The outer half of a toy dog's left rear leg closes an inner half that carries the leg, and 200,000 are needed a year. From the hip axis on the seam between the halves, with x backward, y up and z outward, 2.2 mm tapping screws come from the inner half at x 0, y −11.5 (tip at z 7.3) and at x 24, y −40 (through a boss that ends at z 4.8, tip at z 9.5), a 2 mm peg stands at x 0, y 9, and the paw's arch, 10.6 mm long, rises through the cuff's floor at x 24, y −48.5 and reaches out to z 5. On the axis lies the hub's socket, ending at z 6.3 with a screw head 4.2 mm across on it; in assembly the closed leg is pressed on its axle with about 500 N on this outer face, and later a child may pull the leg outward at the hip with 70 N.

The pressing force decides the inside. A 1.3 mm shell would have to carry 500 N out to its rim, so a ring stands inside it on the hip axis and ends 0.1 mm above the hub's socket. It is 6.8 mm across, with a bore that clears the screw head, and carries about 500 / 18 = 28 MPa for a moment.

The 70 N pull acts 11.5 mm above the upper screw, and the shell pivots on its rim about 22 mm below that screw, which sees 70 × (1 + 11.5 / 22) = 107 N. Its 6.3 mm of full thread in the boss carries 107 / (π × 2.2 × 6.3) = 2.5 MPa.

That boss stands 0.8 mm past the seam as a spigot. With the peg's hole it lines up the halves, so the seam needs no lip. The lower boss starts where the inner half's ends, and a notch in the cuff's floor lets the paw's arch in.

ABS, injection moulded, takes tapping screws and a good surface. The skin has 1.5° of draft and pulls straight outward.

The model, in FreeCAD:

```python
"""Rear left outer."""

import math

import FreeCAD as App
import Part
from FreeCAD import Vector

LIMB_WALL = 1.3
DRAFT, SKIN_DRAFT = 0.6, 1.5
PLAY = 0.1  # a side, between mouldings that don't move
PILOT = 1.7
BOSS = 4.4
WELL_BOSS = 7.0
SEAT = 1.8
SHOULDER_HIGH, WHEELBASE, BACK_SLOPE = 61.5, 67, 3
LEG_SEAM = 33.5  # from the middle to the seam of each leg
HIP_HIGH = SHOULDER_HIGH + WHEELBASE * math.sin(math.radians(BACK_SLOPE))
# y, x0, x1, out, n_out
THIGH_ROWS = ((17, -6, 7, 3.5, 2.1), (10, -16, 16, 8, 2.1), (-1, -18, 18, 12, 2.1), (-16, -14, 16, 11.5, 2.1),
              (-26, -8, 29, 10.5, 2.1), (-36, 3, 41, 8.5, 2.1), (-45.5, 16, 39, 4.5, 2.2))
CUFF_ROWS = ((26, -7, 6, 8, 2.2), (17, -13, 12, 13, 2.3), (8, -13, 14.5, 14.5, 2.4), (1.5, -13.5, 16.5, 14.5, 2.5), (0, -12, 15.5, 13, 2.5))
PEG = 2
ANKLE_Y = 23
THIGH_SCREW, CUFF_SCREW, THIGH_PIN = Vector(0, -11.5, 0), Vector(1, 8.5, 0), Vector(0, 9, 0)
CUFF_SEAT = 3
SPIGOT = 0.8
THRUST_D, THRUST_BORE = 6.8, 4.6  # the ring in each outer shell, round the head of the hub's screw
PAW_OUT = 2
ARCH_THICK = 6
ARCH_WALL = 1.8
ROLLER_AT = (6, -11)
ROLLER_D = 11
HUB_END = 38.5

# The underside of the leg's cuff, from the leg's axis: so high that the roller stands on the floor.
ANKLE = Vector(ANKLE_Y, ROLLER_D / 2 - ROLLER_AT[1] - HIP_HIGH, 0)


def slope(angle):
    return math.tan(math.radians(angle))


def inset(rows, wall, outward):
    """The rows of the surface that lies wall inside these. outward: the way in which each size grows."""
    start, end = rows[0][0], rows[-1][0]
    way, moved = math.copysign(1, end - start), []
    for k, row in enumerate(rows):
        along = (row[0] - start) / (end - start)
        shift = wall * (1 - 2 * along)
        before, after = rows[max(k - 1, 0)], rows[min(k + 1, len(rows) - 1)]
        sizes = list(row)
        sizes[0] += way * shift
        for i, sign in enumerate(outward, 1):
            flare = sign * (after[i] - before[i]) / abs(after[0] - before[0])
            sizes[i] -= sign * (wall * math.hypot(1, flare) - shift * flare)
        moved.append(sizes)
    return moved


def faired(rows, round_start=False, round_end=False):
    """Rows along the cubic B-spline that has these as its control points, closest at its ends. A round end stops just short of its tip."""
    spans = len(rows) - 3
    knots = [0] * 3 + list(range(spans + 1)) + [spans] * 3
    first, last, count, fine = 0.04 * round_start, spans - 0.04 * round_end, max(3 * spans, 8), []
    for t in (first + (last - first) * (0.2 * k / count + 0.8 * math.sin(math.pi * k / count / 2) ** 2) for k in range(count + 1)):
        span = min(int(t), spans - 1)
        points = list(rows[span:span + 4])
        for level in (1, 2, 3):
            for j in range(3, level - 1, -1):
                share = (t - knots[span + j]) / (knots[span + j + 4 - level] - knots[span + j])
                points[j] = [a + (b - a) * share for a, b in zip(points[j - 1], points[j])]
        fine.append(points[3])
    return fine


def oval(angle, full):
    """A point of the unit superellipse."""
    c, s = math.cos(math.radians(angle)), math.sin(math.radians(angle))
    r = (abs(c) ** full + abs(s) ** full) ** (-1 / full)
    return r * c, r * s


def half_body(rows, wall=0, flat_end=False):
    """The half of a body that lies outside its seam, z = 0, lofted along y with draft all round."""
    rows = inset(rows, wall, (-1, 1, 1))
    tips = [[y, (x0 + x1) / 2, (x0 + x1) / 2, 0, full] for y, x0, x1, _, full in (rows[0], rows[-1])]
    start, end, lean, past, arches = rows[0][0], rows[-1][0], slope(SKIN_DRAFT), 0.4, []
    for y, x0, x1, high, full in faired([tips[0], *rows] + [tips[1]] * (not flat_end), True, not flat_end):
        points = []
        for c, s in (oval(180 * k / 16, full) for k in range(17)):
            z = (high + past) * abs(s) - past
            points.append(Vector((x0 + x1) / 2 + ((x1 - x0) / 2 - lean * z) * c, y + lean * z * (start + end - 2 * y) / abs(end - start), z))
        arch = Part.BSplineCurve()
        arch.interpolate(Points=points, Parameters=[float(k) for k in range(17)])
        arches.append(Part.Wire([arch.toShape(), Part.LineSegment(points[-1], points[0]).toShape()]))
    body = Part.makeLoft(arches, True, False, False, 8)
    return body.common(Part.makeBox(200, 200, 50, Vector(-100, -100, 0)))


def leg_form(wall=0):
    """The leg outside its seam: the thigh, and the cuff that flares out of it."""
    thigh = half_body(THIGH_ROWS, wall)
    cuff = half_body(CUFF_ROWS, wall, flat_end=True).translated(ANKLE)
    return thigh.fuse(cuff).removeSplitter()


def post(d, z0, z1, place=Vector(0, 0, 0), draft=DRAFT):
    """A round post, d across at z0 and wider by its draft toward z1."""
    long = abs(z1 - z0)
    return Part.makeCone(d / 2, d / 2 + long * slope(draft), long, place + Vector(0, 0, z0), Vector(0, 0, z1 - z0))


def pilot(mouth, end, place):
    """A hole for a tapping screw, a little wider at the mouth."""
    return post(PILOT + 0.05 - 2 * min(abs(end - mouth), 10) * slope(DRAFT), end, mouth, place)


def lead_in(d, z, way, place, size=0.3):
    """A chamfer in the mouth of a bore that runs from z in that way."""
    return post(d - 0.2, z + way * (size + 0.1), z - way * 0.1, place, draft=45)


def block(wide, long, z0, z1, place, draft=DRAFT):
    """A pocket, wide x long at z0 and larger by its draft toward z1."""
    ends = []
    for z, more in ((z0, 0), (z1, abs(z1 - z0) * slope(draft))):
        x, y = wide / 2 + more, long / 2 + more
        corners = [place + Vector(a, b, z) for a, b in ((-x, -y), (x, -y), (x, y), (-x, y))]
        ends.append(Part.makePolygon(corners + corners[:1]))
    return Part.makeLoft(ends, True, True)


def paw_notch():
    """Where the paw's arch comes up through the floor of the cuff."""
    return block(WELL_BOSS + 2 * ARCH_WALL + 0.3, 5, PAW_OUT + ARCH_THICK / 2 + PLAY, -1, ANKLE + Vector(CUFF_SCREW.x, 1.2, 0))


def leg_outer():
    """While the closed leg is pressed on its axle, a ring bears on the hub's socket and takes the force past the thin walls."""
    socket_top = HUB_END - LEG_SEAM + LIMB_WALL
    cuff_screw = ANKLE + CUFF_SCREW

    thrust_ring = post(THRUST_D, socket_top + PLAY, 16).cut(post(THRUST_BORE, 16, socket_top))

    room = leg_form(LIMB_WALL)
    for solid in (
        thrust_ring,
        post(BOSS, 0, 16, THIGH_SCREW),
        post(BOSS - 0.4, 0, 16, THIGH_PIN),
        post(BOSS, CUFF_SEAT + SEAT, 16, cuff_screw),
    ):
        room = room.cut(solid)

    shell = leg_form().cut(room)
    shell = shell.fuse(post(BOSS - 0.1, -SPIGOT, 0, THIGH_SCREW)).removeSplitter()
    for hole in (
        post(PEG, 5.5, 0, THIGH_PIN),
        lead_in(PEG + PLAY, 0, 1, THIGH_PIN),
        pilot(-SPIGOT, 9, THIGH_SCREW),
        pilot(CUFF_SEAT + SEAT, 12.3, cuff_screw),
        paw_notch(),
    ):
        shell = shell.cut(hole)
    return shell


result = leg_outer()
Part.show(result)
```
